- Body of a one-handed guitar capo: it lies in the palm, carries a pad that presses the strings, and pivots a jaw.
- Datum: pivot centre; x toward the neck, y toward the strings.
- Pivot: coiled pin, 2.5 mm nominal, up to 2.73 free, held in jaw cheeks 8.2 mm apart.
- String pad: stretchy sleeve, 7 mm thick outside, x 8.5 to 65; string face at y = 16.9, top at 26.6.
- Spring strut: V edge, R1.2 and 30°, pointing down, its round centred at (11.5, -54). It rocks from 2° toward the neck to 5° toward the spine. Its skirts are 5.4 mm apart.
- Jaw stops: shut, it meets the frame at (3.2, 4). Open, a flat runs 7 mm from (4.6, 2.2), falling at 29°.
- Loads: strut 151 N clamped, 185 N open; strings 48 N at x = 33; a 100 N squeeze 70 mm from the pivot, against the open stop.
- Light; 150,000 a year; one cutting set-up after forming.

Strut and strings bend this part in one plane, so a single bowed spine can carry everything. Die-cast aluminium A380 is light and forms groove, stops and bar in one shot; only the pivot is cut, reamed to 2.75 mm to run free on the pin.

The spine is 7.5 mm thick and 5.5 mm deep at its waist. There 151 N acts about 13 mm off centre and gives roughly 60 MPa. A full squeeze bends it harder, the other way: the palm's 100 N acts about 55 mm below the waist, less 185 N at 10.6 mm, which leaves 3500 N mm and roughly 100 MPa. A380 yields at about 160 MPa. Low bosses make the pivot 7.8 mm long, to guide the cheeks.

The bar is 4.5 mm thick and tapers toward its tip, so the sleeve slides on. The ear is 5 mm thick, 0.2 mm clear of each skirt. Its groove opens 46 degrees, which lets the 30-degree edge rock 8 degrees each way. A lug with a 6.5 mm root radius takes the open jaw. It is the most heavily loaded spot and needs a squeeze test.

The outer sides are drafted 1.5 degrees from the middle plane, where the die parts. The groove's walls run 2.5 mm each way from that plane and would drag in the die if they were straight, so they open 1 degree each way. At the middle plane the groove keeps its 1.23 mm radius, which seats the strut's edge. That edge is straight, so it bears at the middle first, with 0.04 mm under it at the ear's faces. It is acetal and beds down: even on half the ear's thickness and 2 mm of the edge's width, 185 N is 37 MPa, and acetal yields at about 65 MPa.

The model, in CadQuery:

```python
"""Frame."""

from math import acos, atan2, cos, degrees, hypot, radians, sin, sqrt, tan
import cadquery as cq

OPEN = 26  # swing of the jaw in degrees
CAST_DRAFT = 1.5
INSIDE_R = 0.5
PIVOT_BORE = 2.75  # clears the pin even at its free size of 2.62 to 2.73, to which it springs open between the cheeks
HUB_D, HUB_T = 4.6, 7.8  # a boss on each side of the spine guides the cheeks
UPPER_V, STRUT_L, LEAN = (13.1, -8.5), 45.5, 2
LOWER_V = (UPPER_V[0] - STRUT_L * sin(radians(LEAN)), UPPER_V[1] - STRUT_L * cos(radians(LEAN)))
LOWER_GROOVE = (1.23, 46)  # radius and angle at the middle plane
GROOVE_DRAFT = 1  # opens the groove both ways from the middle plane, so that it leaves the die
SPINE_T, BAR_T, EAR_T = 7.5, 4.5, 5
SPINE_EDGE, BAR_EDGE, EAR_EDGE = 1.1, 1, 0.5
WAIST = -15  # where back and front of the spine stand upright
BACK, FRONT = (-5.2, 71, 120), (0.3, 64, 145)  # x at the waist, radius above it, radius below it
HEAD, HEAD_R, KNEE_Y = (11.4, 26.1), 1.3, 16.3
FOOT_BACK, FOOT_FRONT, FOOT_R = -67.2, -66, 1.4
SWELL_R, BLEND_R = 3, 1.5  # swelling round the pivot
LUG = [(-4, -2), (-3, 0.8), (-0.5, -1.2), (3.6, 0), (6.4, 0), (6.4, -1.8)]  # open stop, from the tip of the open jaw's web
LUG_T, LUG_ROOT, LUG_ROOT_R, LUG_SUNK = 6.5, -4.8, 6.5, 0.05  # the lug's underside blends into the spine
BAR_UNDER, BAR_END, BAR_R = 19.3, 64.3, 1.2
RECESS, RECESS_W, RECESS_DEPTH, RECESS_DRAFT = [(31, 22.1), (48, 21.7)], 2.6, 1.5, 6  # in both sides of the bar
EAR_TOP, EAR_ROOT_R, EAR_HOLLOW = -52.9, 3, [(9.8, -59.9), (8.4, -68.5)]
EAR_NOSE, EAR_NOSE_R, EAR_SUNK = (14.5, -56.5), 0.7, 0.2
MARK_AT, MARK_D, MARK_DEPTH = (9.3, -55.8), 4.8, 0.2  # shallow round mark on the ear
SLEEVE_WALL = 1
SLEEVE_CROWN, SLEEVE_CROWN_R = (17, 26.6), 300
WEB_UNDER = 4
WEB_SLOPE = 3
CAP_ROOF = 2.2


def bow(side, y, sunk=0):
    """The point at height y on the BACK or FRONT of the spine, moved back by sunk."""
    x, r = side[0], side[1 if y > WAIST else 2]
    return (x + r - sqrt(r * r - (y - WAIST) ** 2) - sunk, y)


def arch(crown, r, x):
    """The point at x on an arc of radius r whose highest point is crown."""
    return (x, crown[1] - r + sqrt(r * r - (x - crown[0]) ** 2))


def round_off(face, radius, *corners):
    """The face with the vertices nearest to the corners rounded."""
    nearest = [
        min(face.Vertices(), key=lambda v: (v.Center() - cq.Vector(*corner)).Length)
        for corner in corners
    ]
    return face.fillet2D(radius, nearest)


def polygon_face(points):
    return cq.Face.makeFromWires(cq.Wire.makePolygon([cq.Vector(*p) for p in points], close=True))


def slab(outline, thickness, edge):
    """A plate that is drafted both ways from its middle plane, with round edges."""
    return (
        cq.Workplane("XY", obj=outline)
        .extrude(thickness / 2, taper=CAST_DRAFT)
        .faces(">Z").edges().fillet(edge)
        .mirror("XY", union=True)
    )


def vee(radius, angle, depth):
    """A V that points up, rounded about the origin."""
    apex = radius / sin(radians(angle / 2))
    half = (apex + depth) * tan(radians(angle / 2))
    shape = polygon_face([(0, apex), (-half, -depth), (half, -depth)])
    return round_off(shape, radius, (0, apex))


def spine():
    crest, knee = bow(BACK, HEAD[1]), bow(FRONT, KNEE_Y)
    heel, toe = bow(BACK, FOOT_BACK), bow(FRONT, FOOT_FRONT)
    # the swelling leaves the front between two points of its circle
    centre_x, r = FRONT[0] + FRONT[1], FRONT[1]
    reach = hypot(centre_x, WAIST)
    middle = atan2(WAIST, centre_x)
    half = acos((SWELL_R**2 + reach**2 - r**2) / (2 * SWELL_R * reach))
    above, bulge, below = (
        (SWELL_R * cos(a), SWELL_R * sin(a)) for a in (middle + half, middle, middle - half)
    )
    wire = (
        cq.Workplane("XY")
        .moveTo(*heel)
        .threePointArc(bow(BACK, (FOOT_BACK + WAIST) / 2), bow(BACK, WAIST))
        .threePointArc(bow(BACK, (WAIST + HEAD[1]) / 2), crest)
        .lineTo(*HEAD)
        .lineTo(*knee)
        .threePointArc(bow(FRONT, (KNEE_Y + above[1]) / 2), above)
        .threePointArc(bulge, below)
        .threePointArc(bow(FRONT, (below[1] + WAIST) / 2), bow(FRONT, WAIST))
        .threePointArc(bow(FRONT, (WAIST + FOOT_FRONT) / 2), toe)
        .close()
        .val()
    )
    outline = cq.Face.makeFromWires(wire)
    outline = round_off(outline, HEAD_R, crest, HEAD)
    outline = round_off(outline, FOOT_R, heel, toe)
    outline = round_off(outline, BLEND_R, knee, above, below)
    return slab(outline, SPINE_T, SPINE_EDGE)


def lug():
    """The jaw's web comes down flat on its land."""
    web = (
        cq.Location((0, 0, 0), (0, 0, 1), -OPEN)
        * cq.Location(cq.Vector(*bow(FRONT, WEB_UNDER)))
        * cq.Location((0, 0, 0), (0, 0, 1), -WEB_SLOPE)
    )
    nose = [(web * cq.Location(cq.Vector(*corner))).toTuple()[0] for corner in LUG]
    root, foot = (bow(FRONT, y, LUG_SUNK) for y in (LUG_ROOT, LUG_ROOT - LUG_ROOT_R))
    heel = (foot[0] - SWELL_R, foot[1])
    outline = polygon_face([heel, foot, root, *nose[::-1]])
    outline = round_off(outline, LUG_ROOT_R, root)
    outline = round_off(outline, EAR_NOSE_R, heel, foot, *nose)
    return slab(outline, LUG_T, EAR_EDGE)


def bar():
    """The bar inside the string pad."""
    r = SLEEVE_CROWN_R - SLEEVE_WALL
    crown = (SLEEVE_CROWN[0], SLEEVE_CROWN[1] - SLEEVE_WALL)
    start, tip = arch(crown, r, bow(BACK, HEAD[1])[0]), arch(crown, r, BAR_END)
    wire = (
        cq.Workplane("XY")
        .moveTo(*start)
        .threePointArc(crown, tip)
        .lineTo(BAR_END, BAR_UNDER)
        .lineTo(bow(BACK, BAR_UNDER)[0] + BAR_EDGE, BAR_UNDER)
        .close()
        .val()
    )
    outline = cq.Face.makeFromWires(wire)
    outline = outline.fillet2D(BAR_R, outline.Vertices())
    return slab(outline, BAR_T, BAR_EDGE)


def bar_recesses():
    (x, y), (end_x, end_y) = RECESS  # middle of the slot, centre of its round end
    length = 2 * hypot(end_x - x, end_y - y) + RECESS_W
    return (
        cq.Workplane("XY", origin=(x, y, -BAR_T / 2))
        .slot2D(length, RECESS_W, degrees(atan2(end_y - y, end_x - x)))
        .extrude(RECESS_DEPTH, taper=RECESS_DRAFT)
        .faces(">Z").edges().fillet(INSIDE_R)
        .mirror("XY", union=True)
    )


def ear():
    root, rise = (bow(FRONT, y, EAR_SUNK) for y in (EAR_TOP, EAR_TOP + 2 * EAR_ROOT_R))
    inside = [EAR_HOLLOW[1], (rise[0] - EAR_ROOT_R, rise[1]), rise]
    nose = [(EAR_NOSE[0], EAR_TOP), EAR_NOSE]
    wire = (
        cq.Workplane("XY")
        .moveTo(*inside[0])
        .lineTo(*inside[1])
        .lineTo(*inside[2])
        .lineTo(*root)
        .lineTo(*nose[0])
        .lineTo(*nose[1])
        .threePointArc(*EAR_HOLLOW)
        .close()
        .val()
    )
    outline = cq.Face.makeFromWires(wire)
    outline = round_off(outline, EAR_ROOT_R, root)
    outline = round_off(outline, EAR_NOSE_R, *inside, *nose)
    return slab(outline, EAR_T, EAR_EDGE)


groove = (
    cq.Workplane("XY", obj=vee(*LOWER_GROOVE, CAP_ROOF))
    .extrude(EAR_T, taper=-GROOVE_DRAFT)
    .mirror("XY", union=True)
    .rotate((0, 0, 0), (0, 0, 1), 180)
    .translate((*LOWER_V, 0))
)
hub = (
    cq.Workplane("XY")
    .circle(HUB_D / 2)
    .extrude(HUB_T / 2, taper=CAST_DRAFT)
    .mirror("XY", union=True)
)
mark = (
    cq.Workplane("XY", origin=(*MARK_AT, EAR_T / 2 - MARK_DEPTH))
    .circle(MARK_D / 2)
    .extrude(2 * MARK_DEPTH)
)
bore = cq.Workplane("XY").circle(PIVOT_BORE / 2).extrude(HUB_T, both=True)

result = (
    spine()
    .union(hub)
    .union(lug())
    .union(ear())
    .union(bar())
    .cut(bar_recesses())
    .cut(groove)
    .cut(mark)
    .cut(bore)
)
```
